One block stands at each side of a drawer drive. It holds a guide rod's front end and guides a glass-filled nylon contact carrier. Datum: chassis floor under the rod; x forward from the drawer's front stop, y sideways from the rod's axis.

- Floor: M4 screws at x 10 and 53, y 0.
- Rod: 8 mm, z 54, reaches x 8. A 15 mm bush flange stops at x 0.
- Carrier: side face 8.5 mm from the rod's plane. Two 5 mm stubs reach to 4.5 mm from it. Raised, they are at x 8 and 34, z 13; they must run straight to 16.4 mm further forward and 6 mm lower, and stop there.
- Hold-down plate: underside z 46.7, M3 at x 28 and 37.
- Switch, right-hand side only: on z 63, M2 at x 9.7, y ±4.75.

The drawer pushes the carrier back with up to 95 N, shared by four stubs.  2,000 a year.

Left and right blocks would be mirror images, so both faces get the same slots and one part serves both sides. It is milled from 6061-T6 and hard anodised, because glass-filled stubs would wear bare aluminium.

The slots fall at 20°, which gives the 16.4 and 6 mm. They are 5.3 mm wide for the 5 mm stubs, and their lower ends stop the carrier. At the top they run on for 1.5 mm, so that the drawer reaches its own stop first. If the carrier jams, the slope turns 95 N into 95 / sin 20° = 278 N, or 69 N a stub. On 5 x 3.5 mm that is 4 MPa.

The block is 16 mm thick, 0.5 mm clear of the carrier. Slots 4 mm deep leave an 8 mm web.

A 15 mm post at the rear takes the rod in an 8.03 mm bore. This slip fit lets the rods place the block before it is tightened. The bore and the threads are plugged during anodising: a 0.05 mm hard coat, half of which grows outward, would narrow the bore to 7.98 mm and keep the rod out. It would take 0.1 mm off the threads' pitch diameter, and screws could bind.

The part in FreeCAD (millimetres):

```python
"""Ramp block. Carries a rod's front end and the hold-down; the carrier climbs its slots. Alike on both faces, for left and right.

Drawn lying on its side: x is forward from the drawer's front stop, y is up, with the chassis floor at y = 13, and z is sideways from the rod's axis.
"""

from math import cos, radians, sin
import FreeCAD as App
import Part
from FreeCAD import Vector

FOOT_H = 3
X_Z = FOOT_H
SHEET = 2
CHASSIS_Z = 8
FLOOR = CHASSIS_Z + SHEET
BED = X_Z + FLOOR
STROKE = 110
AXIS_Z = 67
ROD_D = 8
MOTOR_X = 43
BLOCK_T = 12
SHOULDER_Z = 76
INSIDE_R = 8
BUSH_FLANGE = 1
CARRIAGE_X = MOTOR_X + BLOCK_T + BUSH_FLANGE
CARRIAGE_L = 40
RAMP_X, RAMP_L, RAMP_T, RAMP_POST = CARRIAGE_X + CARRIAGE_L + BUSH_FLANGE + STROKE, 63, 16, 15
RAMP_FEET, RAMP_HEADS = (10, 53), (28, 37)  # screws below and above, from the block's rear face
RAMP_SEAT = 9
ROD_LEAD_IN = 0.5
ROD_SLIP = ROD_D + 0.03
SWITCH_PITCH = 9.5
SWITCH_REACH = 8.7
STRIKER_PROUD = 2
SWITCH_BACK = SWITCH_REACH + STRIKER_PROUD - BUSH_FLANGE  # a switch's screws, behind the block's stop face
NEST_X, PAD_Z = 232, 44  # the vessels' centre line, and the plane in which they are contacted
STRIP_H = 15
LIFT = 17.5
RAMP_ANGLE = 20
STUB_X = (-17, 9)
STUB_Z = 26
SLOT_L, SLOT_W, SLOT_DEEP = LIFT + 1.5, 5.3, 4  # longer than the lift, so that the drawer always reaches its own stop
DOWN_RAMP = Vector(cos(radians(RAMP_ANGLE)), 0, -sin(radians(RAMP_ANGLE)))
HOLD_GAP = 0.7
HOLD_Z = PAD_Z + STRIP_H + HOLD_GAP
BACK = Vector(-1, 0, 0)
LEFT = Vector(0, -1, 0)
RIGHT = Vector(0, 1, 0)


def outline(z):
    """The block's face at height z, with the inside corner rounded."""
    x, y = RAMP_POST + INSIDE_R, HOLD_Z + INSIDE_R
    bend = INSIDE_R * cos(radians(45))
    sides = Part.makePolygon([
        Vector(RAMP_POST, y, z),
        Vector(RAMP_POST, SHOULDER_Z, z),
        Vector(0, SHOULDER_Z, z),
        Vector(0, BED, z),
        Vector(RAMP_L, BED, z),
        Vector(RAMP_L, HOLD_Z, z),
        Vector(x, HOLD_Z, z),
    ])
    corner = Part.Arc(Vector(x, HOLD_Z, z), Vector(x - bend, y - bend, z), Vector(RAMP_POST, y, z))
    return Part.Face(Part.Wire(sides.Edges + [corner.toShape()]))


def slot(x, y, z):
    """A sloping slot, centred on (x, y), from z upwards."""
    a, r = SLOT_L / 2, SLOT_W / 2
    wire = Part.Wire([
        Part.LineSegment(Vector(-a, -r, 0), Vector(a, -r, 0)).toShape(),
        Part.Arc(Vector(a, -r, 0), Vector(a + r, 0, 0), Vector(a, r, 0)).toShape(),
        Part.LineSegment(Vector(a, r, 0), Vector(-a, r, 0)).toShape(),
        Part.Arc(Vector(-a, r, 0), Vector(-a - r, 0, 0), Vector(-a, -r, 0)).toShape(),
    ])
    solid = Part.Face(wire).extrude(Vector(0, 0, SLOT_DEEP))
    solid.Placement = App.Placement(Vector(x, y, z), App.Rotation(Vector(0, 0, 1), -RAMP_ANGLE))
    return solid


def holes(d, places, way, depth):
    """Holes into a face that looks the given way."""
    return [Part.makeCylinder(d / 2, depth, place, way * -1) for place in places]


SLOTS = [(NEST_X - RAMP_X + x + DOWN_RAMP.x * (LIFT - SLOT_L / 2), STUB_Z + DOWN_RAMP.z * (LIFT - SLOT_L / 2)) for x in STUB_X]
M4_DEEP = 10
M3_DEEP = 8
M2_DEEP = 4.5

block = outline(-RAMP_T / 2).extrude(Vector(0, 0, RAMP_T))

cuts = [slot(x, y, z) for x, y in SLOTS for z in (-RAMP_T / 2, RAMP_T / 2 - SLOT_DEEP)]

rod_end = Vector(0, AXIS_Z, 0)
sink_r = ROD_D / 2 + ROD_LEAD_IN
cuts += holes(ROD_SLIP, [rod_end], BACK, RAMP_SEAT)
cuts.append(Part.makeCone(sink_r, ROD_SLIP / 2, sink_r - ROD_SLIP / 2, rod_end, BACK * -1))

cuts += holes(4, [Vector(x, BED, 0) for x in RAMP_FEET], LEFT, M4_DEEP)
cuts += holes(3, [Vector(x, HOLD_Z, 0) for x in RAMP_HEADS], RIGHT, M3_DEEP)
cuts += holes(2, [Vector(SWITCH_BACK, SHOULDER_Z, side * SWITCH_PITCH / 2) for side in (-1, 1)], RIGHT, M2_DEEP)

result = block.cut(cuts)
Part.show(result)
```
